- Corner post of a six-level tote rack on a mobile robot; it stands at the left rear.
- Datum: its lower end, which is welded to a foot plate. A roof rail 40 mm wide lies on its upper end, at 2,310 mm.
- Six ledges join its front face. Their totes stand at 145 mm and every 360 mm above that.
- Each tote weighs 30 kg, and a quarter of it reaches this post, acting 179 mm inward of the post's middle. The post also bears a quarter of the 71 kg rack.
- A side panel lies on the outer face, held by M4 screws at 195, 895 and 1,525 mm, driven from outside.
- A 5 mm lead comes up through the foot and must reach a stop button on the inner side at 995 mm, protected from passing totes.
- Yearly need: 100. Dry warehouse.

The direct load is small: 45 kg of totes and 18 kg of rack make about 620 N, while a 40 x 40 x 2 tube of this length would buckle at some 27 kN. Bending matters more, because the totes hang inward. Six ledges with 13 N m each make 79 N m; even if all of it met in one section, the stress would be about 22 MPa.

The tube is also the lead's duct. The lead enters at the open lower end and leaves through a 12 mm hole in the inner face, 6 mm behind the middle, where a grommet guards it.

S235 tube is sawn to 2,310 mm and drilled, then welded into the rack and powder-coated with it. A 2 mm wall is too thin for M4 threads, and its inside can't be reached, so the three panel holes are 6 mm and take rivet nuts.

CAD program (CadQuery, mm):

```python
"""Left rear post."""

import cadquery as cq

LUG_TOP = 247
TUBE, TUBE_WALL = 40, 2
REAR_POST_Y = 840
RACK_TOP = 2605
POST_TOP = RACK_TOP - TUBE
POST_FOOT_T = 6
POST_SHIM_T = 2
REAR_POST_Z = LUG_TOP + POST_SHIM_T + POST_FOOT_T
STOP_BUTTON_Z = 1250
STOP_LEAD_Y = 846
GROMMET_HOLE = 12
RIVET_NUT = {4: (6, 3, 9), 8: (11, 5, 14)}  # hole, start of the thread, length as set
REAR_POST_NUTS = [(0, z - REAR_POST_Z) for z in (450, 1150, 1780)]


def box_tube(width, height, wall, length):
    radius = 1.5 * wall
    outside = cq.Workplane("XY").rect(width, height).extrude(length).edges("|Z").fillet(radius)
    inside = cq.Workplane("XY").rect(width - 2 * wall, height - 2 * wall).extrude(length).edges("|Z").fillet(radius - wall)
    return outside.cut(inside)


hole, _, nut_length = RIVET_NUT[4]
rivet_nut_holes = (
    cq.Workplane("YZ", origin=(-TUBE / 2, 0, 0))
    .pushPoints(REAR_POST_NUTS)
    .circle(hole / 2)
    .extrude(nut_length)
)

# for the stop button's lead
grommet_hole = (
    cq.Workplane("YZ", origin=(TUBE / 2, 0, 0))
    .center(STOP_LEAD_Y - REAR_POST_Y, STOP_BUTTON_Z - REAR_POST_Z)
    .circle(GROMMET_HOLE / 2)
    .extrude(-10)
)

result = box_tube(TUBE, TUBE, TUBE_WALL, POST_TOP - REAR_POST_Z).cut(rivet_nut_holes).cut(grommet_hole)
```
